An exoskeleton's foot plate hangs from its sprung ankle by this piece. From the ankle pin's axis measure x down, y fore and aft, and z outward from the foot plate's side face. The 10 mm pin runs in two flanged bushes, 12 mm outside, with flanges 18 x 1 mm. The ankle's pocket spans z = -1.1 to 10 and is 50 mm long fore and aft. Its roof slopes up at 15° both ways from the pin and must stop the foot at ±15°. Two spring plungers press down at y = ±16. At x = 79 the foot plate has M6 threads at y = ±11 and 6 mm dowels at y = ±27. The floor is at x = 100. The wearer's weight on the front of the plate gives 93 N m about the pin. A hundred are made each year.

The 93 N m has to pass from the pocket's roof to the foot plate through a piece that fits an 11.1 mm gap. Two bush flanges take 2 mm of that, so the tongue is 8.9 mm thick and keeps 0.2 mm of play.

Its shoulders are flat, 48 mm across and level with the pin's axis, so at either stop one of them lies flat on the sloping roof. The plungers bear on the same faces. Below them the neck narrows to 24 mm. There the moment gives 93,200 / (8.9 x 24² / 6) = 109 MPa, which 7075 carries easily.

The leg flares to 70 mm to reach the dowels. These are 54 mm apart and take 1.7 kN each, while the M6 screws between them only clamp. The leg ends 11 mm above the floor. A thicker knuckle, 24 mm long, stands on the outer side. I mill the piece from plate in two set-ups and hard anodise it.

The part in build123d (millimetres):

```python
"""Foot upright. X runs down from the pin's axis; Z = 0 lies 6.9 outward of the foot plate's side face, which is at Z = -6.9."""

from functools import cache
from build123d import *

def pairs(xs, y):
    return [(x, way * y) for x in xs for way in (1, -1)]


CLEAR = {3: 3.4, 4: 4.5, 5: 5.5, 6: 6.6}
PIN_PLAY = 0.03
LINK_T = 16
BLOCK_W = 50
BLOCK_Z = (-8, 8)
ANKLE_DOWEL = (6, 16)
BUSH_D = 12
TONGUE_Z, TONGUE_R, TONGUE_NECK, WING_L = (-6.9, 2), 9, 24, 10
KNUCKLE_X, KNUCKLE_W, LEG_X, LEG_W = (34, 58), 36, (62, 70, 89), 70  # the leg flares between its first two stations
LEG_SCREWS, LEG_DOWELS = pairs([79], 11), pairs([79], 27)


def top(z):
    return Plane.XY.offset(z)


def prism(sketch, z0, z1, mode=Mode.ADD):
    extrude(top(z0) * sketch, amount=z1 - z0, dir=(0, 0, 1), mode=mode)


def panel(length, width, radius=0, points=((0, 0),)):
    """Rectangles; a radius of half the width makes slots."""
    with BuildSketch() as sketch:
        with Locations(*points):
            if not radius:
                Rectangle(length, width)
            elif radius == width / 2:
                SlotOverall(length, width)
            else:
                RectangleRounded(length, width, radius)
    return sketch.sketch


def strip(x0, x1, width, radius=0, ys=(0,)):
    return panel(x1 - x0, width, radius, [((x0 + x1) / 2, y) for y in ys])


def holes(face, points, diameter, depth):
    with Locations(face), Locations(*points):
        Cylinder(diameter / 2, depth, align=(Align.CENTER, Align.CENTER, Align.MAX), mode=Mode.SUBTRACT)


@cache
def make_foot_upright():
    """Two dowels in its flared leg carry the ankle's moment to the foot plate; the screws between them only clamp."""
    wing, neck, knuckle = BLOCK_W / 2 - 1, TONGUE_NECK / 2, KNUCKLE_W / 2
    half = [(0, -wing), (WING_L / 2, -wing), (2 * WING_L, -neck), (KNUCKLE_X[0] - 8, -neck), (KNUCKLE_X[0], -knuckle),
            (LEG_X[0], -knuckle), (LEG_X[1], -LEG_W / 2), (LEG_X[2], -LEG_W / 2)]
    with BuildPart() as part:
        with BuildSketch(top(TONGUE_Z[0])) as tongue:
            Polygon(*half, *[(x, -y) for x, y in half[::-1]], align=None)
            fillet([v for v in tongue.vertices() if abs(v.Y) == neck], 7)
            fillet([v for v in tongue.vertices() if v.X >= LEG_X[0]], 4)
            Circle(TONGUE_R)
            fillet([v for v in tongue.vertices() if abs(abs(v.Y) - TONGUE_R) < 0.01], 1.7)
        extrude(amount=TONGUE_Z[1] - TONGUE_Z[0])
        prism(strip(*KNUCKLE_X, KNUCKLE_W, 2), TONGUE_Z[1], BLOCK_Z[1])
        holes(top(TONGUE_Z[1]), [(0, 0)], BUSH_D, LINK_T)
        holes(top(TONGUE_Z[1]), LEG_SCREWS, CLEAR[6], LINK_T)
        holes(top(TONGUE_Z[1]), LEG_DOWELS, ANKLE_DOWEL[0] + PIN_PLAY, LINK_T)
    return part.part


result = make_foot_upright()
```
